This flange takes the torque of a robot joint's gear into the next link: 150 N m in use and 260 N m when the brake slips. From the gear's output face: the gear's ring, 85 mm across, is free round its outside for 3.5 mm inward and has twelve M4 screws on a 77 mm circle; the next link's port begins 0.5 mm outward, is bored 107 mm for 8 mm, and has sixteen radial M3 screws 4 mm in; a ground steel tube of 16.99 mm for the wires, which must turn with the flange up to 70 °C, ends 5 mm outward. A plastic liner keeps the wires off the flange's edge: its collar, 16.9 mm across and 1 mm thick, lies against the tube's end, and its 15.8 mm neck reaches 8.5 mm outward. A sealing ring with a 104.4 mm bore surrounds the inner end, and 60 flanges are made a year.

At 260 N m each M4 must hold 260 / 0.0385 / 12 = 563 N by friction, so the screws are high-tensile and tight. At about 6 kN the heads, which bear on a ring from 4.5 to 6.53 mm, press with 341 MPa, which is above the 275 MPa or so at which 6061 yields but well below the 500 of 7075. I therefore turn the flange from 7075-T6.

A recess of 85.04 mm centres it on the gear. The M4 heads are sunk 4.5 mm and leave a 4 mm web. Outside, a 106.92 mm spigot fills the port and has sixteen M3 threads, 6.5 mm deep, that end short of the counterbores. Each carries about 304 N. A 104 mm hub runs inside the sealing ring.

The middle bore is 16.93 mm, a 0.06 mm press on the tube. Aluminium grows more than steel, but at 70 °C only 0.01 mm of that is lost. Beyond the tube a 16 mm opening passes the liner's neck, and its shoulder, 6 mm outward, shuts the collar in against the tube. The bore's outer end flares to 26 mm for the wires.

CAD program (CadQuery, mm):

```python
"""Large output flange. The gear's output face is at z = -62, and inward is +z."""

import cadquery as cq

LEAD_IN = 0.4
SLIP = 0.04
SEAM_GAP = 0.5
SEAM_WIDTH = 8
SEAM_SCREW = 4
LINER_COLLAR = 1
FLANGE_WEB = 4

out = 62
spigot_d, spigot_play, seam_screws = 107, 0.08, 16
spline_d, hub_d = 85, 104
output_circle, screws = 77, 12
screw_clear, screw_head = 4.5, 7.5
tap_d, tap_drill, tap_depth, drill_depth = 3, 2.5, 6.5, 7.5
tube_d, tube_tight = 17, 0.06
tube_ground = tube_d - 0.01
tube_z = -out - 5

seam, top = -out - SEAM_GAP, 3.5 - out
end, mouth, seat = seam - SEAM_WIDTH, tube_d - 1, tube_z - LINER_COLLAR

spigot_r = (spigot_d - spigot_play) / 2
hub_r = hub_d / 2
spline_r = (spline_d + SLIP) / 2
tube_r = (tube_ground - tube_tight) / 2

# Half section (radius, z), with a lead-in on every square edge
flange = (
    cq.Workplane("XZ")
    .polyline([
        (mouth / 2 + 5, end),
        (spigot_r - LEAD_IN, end),
        (spigot_r, end + LEAD_IN),
        (spigot_r, seam - LEAD_IN),
        (spigot_r - LEAD_IN, seam),
        (hub_r, seam),
        (hub_r, top - LEAD_IN),
        (hub_r - LEAD_IN, top),
        (spline_r + LEAD_IN, top),
        (spline_r, top - LEAD_IN),
        (spline_r, -out),
        (tube_r + LEAD_IN, -out),
        (tube_r, -out - LEAD_IN),
        (tube_r, seat),
        (mouth / 2, seat),
        (mouth / 2, seat - 0.8),
    ])
    .close()
    .revolve(360, (0, 0, 0), (0, 1, 0))
)

# Counterbored output screw holes
flange = (
    flange.faces("<Z")
    .workplane(origin=(0, 0, end))
    .polarArray(output_circle / 2, 0, 360, screws)
    .cboreHole(screw_clear, screw_head, SEAM_GAP + SEAM_WIDTH - FLANGE_WEB)
)

# Tapped radial holes in the spigot
spigot_hole = (
    cq.Workplane("YZ", origin=(spigot_d / 2 + 1, 0, seam - SEAM_SCREW))
    .circle(tap_d / 2)
    .extrude(-(tap_depth + 1))
    .faces("<X")
    .workplane(origin=(0, 0, seam - SEAM_SCREW))
    .circle(tap_drill / 2)
    .extrude(drill_depth - tap_depth)
)
for k in range(seam_screws):
    angle = (180 + 360 * k) / seam_screws
    flange = flange.cut(spigot_hole.rotate((0, 0, 0), (0, 0, 1), angle))

result = flange
```
